Where two pallet forks meet the box beam across their heels, their inner flanges hang free below the beam. This part ties both flanges to it. The flanges' facing sides are 200 mm apart and reach 60 mm below the beam. Under full load each pulls 12.9 kN toward the tips, 54 mm below the beam. The beam's flat underside is 36 mm long in that direction, and one part stands at each end of it. The rear one also holds an M12 × 1 pallet sensor, 40 mm long, 25 mm left of centre and 30 mm below the beam, with its nose 8 mm behind the rear face. The sensor's tail and cable must pass the front one. Each truck takes two, so 400 are made a year, for use indoors.

A single plate would have to resist the pull by bending: 25.7 kN × 54 mm on a section of 200 × 8 mm gives about 650 MPa, which S355 can't take. Two plates with their middles 28 mm apart share it as a push and a pull of 50 kN, or 31 MPa each.

So each web is a plain rectangle of 8 mm S355, 200 × 60 mm. It fills the space between the flanges and ends level with their lower edges, and can be welded along three sides.

Front and rear are the same blank. It has an M12 × 1 thread for the sensor, drawn as a plain 12 mm hole, on one side of the centre and a 16 mm hole the same distance on the other. With the front web turned round, its large hole lines up with the rear one's thread and clears the sensor by 2 mm all round. Laser cutting gives outline and holes in one step, with the sensor's hole cut at 11 mm and tapped afterwards, and the part is powder coated with the frame.

The model, in FreeCAD:

```python
"""Heel web. Two of these hang the forks' inner flanges from the heel beam. The rear one holds the pallet sensor; the front one, turned round, lets its cable through.

Drawn as the rear one stands: x = 0 is the centre, y = 0 the rear face, and z runs up from the floor, with the beam's underside at 85.
"""

import FreeCAD as App
import Part
from FreeCAD import Vector

FORK_SPAN = 540
FORK_W = 170
FORK_TOP = 85
FORK_LOW = 25
FORK_X = (FORK_SPAN - FORK_W) / 2
WEB_T = 8
WEB_WAY = 16
HEEL_SENSOR_AT = (-25, 55)
SENSOR_D = 12

inside, (x, z) = FORK_X - FORK_W / 2, HEEL_SENSOR_AT
web = Part.makeBox(2 * inside, WEB_T, FORK_TOP - FORK_LOW, Vector(-inside, -WEB_T, FORK_LOW))
web = web.cut(Part.makeCylinder(SENSOR_D / 2, WEB_T, Vector(x, -WEB_T, z), Vector(0, 1, 0)))
web = web.cut(Part.makeCylinder(WEB_WAY / 2, WEB_T, Vector(-x, -WEB_T, z), Vector(0, 1, 0)))

result = web
Part.show(result)
```
